A drone's outrunner motor needs a core that joins its stator and bearings to the housing below. Heights count from the housing's rim, which is 69.4 mm across outside and 65.7 mm inside. The stator has a 26 mm bore and sits from 8 to 23 mm; its coils hang down to 5.5 mm. Two 8 x 19 x 6 mm bearings sit at 0 to 6 and 16.3 to 22.3 mm. The rotor's ring, as wide as the rim, starts at 6 mm, and cooling air must enter under it. Four M3 screws come up from the housing on a 28.5 mm radius, and three phase leads pass down 21.5 mm from the axis. Thrust pulls the shaft up with 117 N, through a ring under the lower bearing; torque peaks at 3 N m. 18,000 a year, in spray mist.

Rotor and stator run concentric only if bearing seats and stator seat do, so the part is turned from 6061-T6 bar and then drilled.

The bearings enter from opposite ends against a shoulder with a 17 mm bore between them. Thrust presses the lower bearing up against it, so no press fit has to hold that load. The seats are 0.015 mm under the bearings' 19 mm.

The stator is bonded on a 25.94 mm seat above a 30 mm collar. Peak torque shears the bond with 3,000 / 13 / (π x 26 x 15) = 0.19 MPa.

The flange rises 4 mm above the rim, which leaves 2 mm under the rotor's ring for air and 1.5 mm under the coils. A 65.2 mm spigot centres it in the housing. The M3 threads run through the full 5.5 mm, and a 10 mm hole passes the leads.

The model, in FreeCAD:

```python
"""Stator carrier. The housing's rim lies at z = 13 (POD_TOP)."""

import math
import FreeCAD as App
import Part
from FreeCAD import Vector

POD_TOP = 13
MOTOR_SCREW_R = 28.5
MOTOR_D = 69.4
CARRIER_Z, CARRIER_TOP, CARRIER_SPIGOT_D = 11.5, 17, 65.2
STATOR_BORE = 26
STATOR_Z = 21
STATOR_TOP = 36
BEARING_D = 19
BEARING_W = 6
BEARING_ZS, BEARING_SEAT = (13, 29.3), BEARING_D - 0.015
PHASE_X, PHASE_HOLE_D = 21.5, 10
Z = Vector(0, 0, 1)


def polar(r, angle, z=0):
    return Vector(r * math.cos(math.radians(angle)), r * math.sin(math.radians(angle)), z)


def pegs(starts, way, d, length):
    """Round bosses or holes, from each start along a direction."""
    return [Part.makeCylinder(d / 2, length, start, way) for start in starts]


def turned(profile):
    """Revolves a profile of (diameter, position along the axis)."""
    corners = [Vector(d / 2, 0, s) for d, s in profile]
    face = Part.Face(Part.makePolygon(corners + corners[:1]))
    return face.revolve(Vector(0, 0, 0), Z, 360)


MOTOR_SCREWS = [polar(MOTOR_SCREW_R, 45 + 90 * i) for i in range(4)]
CARRIER_OUTSIDE = [(STATOR_BORE - 1, STATOR_TOP), (STATOR_BORE - 0.06, STATOR_TOP - 0.5), (STATOR_BORE - 0.06, STATOR_Z), (STATOR_BORE + 4, STATOR_Z),
                   (STATOR_BORE + 4, CARRIER_TOP), (MOTOR_D - 1, CARRIER_TOP), (MOTOR_D, CARRIER_TOP - 0.5), (MOTOR_D, POD_TOP)]
CARRIER_SPIGOT = [(CARRIER_SPIGOT_D - 0.8, CARRIER_Z), (CARRIER_SPIGOT_D, CARRIER_Z + 0.4), (CARRIER_SPIGOT_D, POD_TOP)]
CARRIER_UPPER_SEAT = [(BEARING_D + 0.8, STATOR_TOP), (BEARING_SEAT, STATOR_TOP - 0.4), (BEARING_SEAT, BEARING_ZS[1]), (BEARING_D - 2, BEARING_ZS[1])]
CARRIER_LOWER_SEAT = [(48, CARRIER_Z), (45, BEARING_ZS[0]), (BEARING_D + 0.8, BEARING_ZS[0]), (BEARING_SEAT, BEARING_ZS[0] + 0.4),
                      (BEARING_SEAT, BEARING_ZS[0] + BEARING_W), (BEARING_D - 2, BEARING_ZS[0] + BEARING_W)]

carrier = turned(CARRIER_OUTSIDE + CARRIER_SPIGOT[::-1] + CARRIER_LOWER_SEAT + CARRIER_UPPER_SEAT[::-1])
holes = pegs([at + Z * CARRIER_Z for at in MOTOR_SCREWS], Z, 3, CARRIER_TOP - CARRIER_Z)
holes += pegs([Vector(PHASE_X, 0, CARRIER_Z)], Z, PHASE_HOLE_D, CARRIER_TOP - CARRIER_Z)

result = carrier.cut(holes)
Part.show(result)
```
